Job: keep two ball bearings in the nose of a robot's hand. The gripper turns in them.

Both are 6907 (35 x 55 x 10), with a spacer between their outer rings, pushed into a 55 mm bore against a step. The rear one ends flush with the floor of a round recess, 77 mm across and 2 mm deep. Four M3 threads, 8 mm deep, lie in that floor on a 66 mm circle.

A gear's hub, 41 mm across, turns through the middle and bears on the inner ring. Nothing else may touch it. The gear's teeth start 16 mm behind the recess.

When the arm pushes the gripper against something, up to 800 N tries to drive the bearings back out of the bore. The space is dry and closed. 50 a year are needed.

The recess is 2 mm deep and the part has only to cover the outer ring's edge, so a flat ring cut by laser from 2 mm 6061-T6 is enough. It needs no machining.

Its outside is 76 mm, which drops into the recess with 0.5 mm all round and finishes flush. The bore is 50 mm. That covers 2.5 mm of the outer ring, stays off the inner ring and leaves 4.5 mm of air round the gear's hub.

Four 3.4 mm holes take M3 button screws. Their low heads are far from the gear's teeth.

Pushed by the bearing, the ring bends between screws 46.7 mm apart. A quarter of 800 N on each span gives 200 × 46.7 / 8 = 1,170 N mm on the 9.6 × 2 mm left beside a screw hole, or 183 MPa. That is about two thirds of what 6061-T6 stands before it yields.

The model, in CadQuery:

```python
"""Nose retainer. z runs forward from the wrist's axis; the recess's floor, on which the ring lies, is at z = 54."""

import cadquery as cq

CLEAR = {3: 3.4, 4: 4.5, 5: 5.5, 6: 6.6, 8: 9.0}  # ISO 273
HAND_FRONT = 54
RETAINER_D, RETAINER_T, RETAINER_PCD = 76, 2, 66

retainer = (
    cq.Workplane("XY")
    .workplane(offset=HAND_FRONT - RETAINER_T)
    .circle(RETAINER_D / 2)
    .circle(50 / 2)
    .extrude(RETAINER_T)
    .faces(">Z")
    .workplane(origin=(0, 0, HAND_FRONT))
    .polarArray(RETAINER_PCD / 2, 45, 360, 4)
    .hole(CLEAR[3])
)

result = retainer
```
